Datum: centre of the heatsink base's top, z up, air along +y, mm.

- Holds one side of a 60 x 60 x 25 fan, 73 g, that stands on the base from y = −12 to 13. Its holes are 4.3 on a 50 square and take 4.8 self-tapping screws with heads 1.1 high
- Closes the side between the fan and the front fin stack, which starts at y = −15.7 and reaches x = 37
- Rear fin stack starts at y = 15.7
- Base: M2 thread at (34.2, −3). A side wall stands from x = 37 outward, up to z = 25.5
- Nothing above z = 60, where a cover lies
- Goes in from above together with the fan, and comes out the same way
- Fan vibration, warm air
- 50,000 a year

Holding the fan and sealing its side are both jobs for one folded sheet. I choose 0.8 mm DC01 steel, made in a progressive die and nickel plated, with a single 0.5 mm inside bend radius.

A cheek stands 0.5 mm beside the fan. Behind the fan, two tabs with 5.3 mm holes take the screws. Tab and screw head need 1.9 mm of the 2.7 mm in front of the rear stack.

Towards the front, the sheet steps outward and becomes a wing, 0.4 mm outside the fins and overlapping them by 11 mm. The fan therefore draws through the stack and not round it. The wing's lower edge is at z = 26.5, 1 mm above the base's wall.

A 10 mm wide foot with a 2.4 mm hole takes the M2 screw from above. Slits of 1.5 mm separate foot and tabs from the cheek, so that each can fold cleanly.

CAD program (OpenSCAD, mm):

```openscad
// Right fan bracket. Cheek beside the fan, two tabs behind it, a wing round the front stack, and a foot.

$fn = 96;

WIDTH = 78;
FIN_W = 74;
FAN_S = 60;
FAN_P = 50;
SHEET = 0.8;
BEND_R = 0.5;
CHEEK_X = 30.5;
CHEEK_Y = 13.8;
CHEEK_LOW = 0.5;
WING_X = FIN_W / 2 + 0.4;
WING_Y = 26.8;
WING_LOW = 26.5;
TAB_H = 11.4;
SLIT = 1.5;
SLIT_DEEP = 1.9;
TAB_X = 20.5;
TAB_HOLE = 5.3;
WEB_X = 35.8;
FOOT_W = 10;
FOOT_X = 36.5;
FOOT_Y = -3;
FOOT_HOLE = 2.4;
SCREW_X = 34.2;

back = CHEEK_Y - SLIT_DEEP;
cheek_out = CHEEK_X + SHEET;
wing_out = WING_X + SHEET;
y_in = CHEEK_Y - SHEET;
eps = 0.01;

// Quarter arc of a bend, from angle a to angle b.
function bend(center, r, a, b) =
    let (n = ceil($fn / 4))
    [for (i = [0:n]) let (t = a + (b - a) * i / n) center + r * [cos(t), sin(t)]];

module profile() {
    inside = BEND_R;
    outside = BEND_R + SHEET;
    tab_bend = [CHEEK_X - BEND_R, y_in - BEND_R];
    cheek_bend = [cheek_out + BEND_R, -y_in + BEND_R];
    wing_bend = [WING_X - BEND_R, -CHEEK_Y - BEND_R];

    polygon(concat(
        [[TAB_X, CHEEK_Y]],
        bend(tab_bend, outside, 90, 0),
        bend(cheek_bend, inside, 180, 270),
        bend(wing_bend, outside, 90, 0),
        [[wing_out, -WING_Y], [WING_X, -WING_Y]],
        bend(wing_bend, inside, 0, 90),
        bend(cheek_bend, outside, 270, 180),
        bend(tab_bend, inside, 0, 90),
        [[TAB_X, y_in]]
    ));
}

module foot() {
    center = [cheek_out + BEND_R, SHEET + BEND_R];

    translate([0, FOOT_Y, 0])
        rotate([90, 0, 0])
            linear_extrude(FOOT_W, center = true)
                polygon(concat(
                    [[CHEEK_X, SLIT_DEEP + eps]],
                    bend(center, BEND_R + SHEET, 180, 270),
                    [[FOOT_X, 0], [FOOT_X, SHEET]],
                    bend(center, BEND_R, 270, 180),
                    [[cheek_out, SLIT_DEEP + eps]]
                ));
}

module bracket() {
    difference() {
        union() {
            difference() {
                translate([0, 0, CHEEK_LOW])
                    linear_extrude(FAN_S - CHEEK_LOW)
                        profile();

                // between the tabs, and beside the foot
                translate([0, back, TAB_H])
                    cube([WIDTH, SLIT_DEEP + eps, FAN_S - 2 * TAB_H]);
                translate([0, FOOT_Y - FOOT_W / 2 - SLIT, 0])
                    cube([WIDTH, FOOT_W + 2 * SLIT, SLIT_DEEP]);
            }
            translate([CHEEK_X, back - eps, TAB_H + SLIT])
                cube([SHEET, SLIT_DEEP + eps, FAN_S - 2 * (TAB_H + SLIT)]);
            foot();
        }

        // clears the wall of the base
        translate([WEB_X, -WING_Y - eps, 0])
            cube([WIDTH - WEB_X, WING_Y - back + eps, WING_LOW]);

        for (z = [(FAN_S - FAN_P) / 2, (FAN_S + FAN_P) / 2])
            translate([FAN_P / 2, CHEEK_Y + eps, z])
                rotate([90, 0, 0])
                    cylinder(d = TAB_HOLE, h = SHEET + 2 * eps);

        translate([SCREW_X, FOOT_Y, -eps])
            cylinder(d = FOOT_HOLE, h = SHEET + 2 * eps);
    }
}

bracket();
```
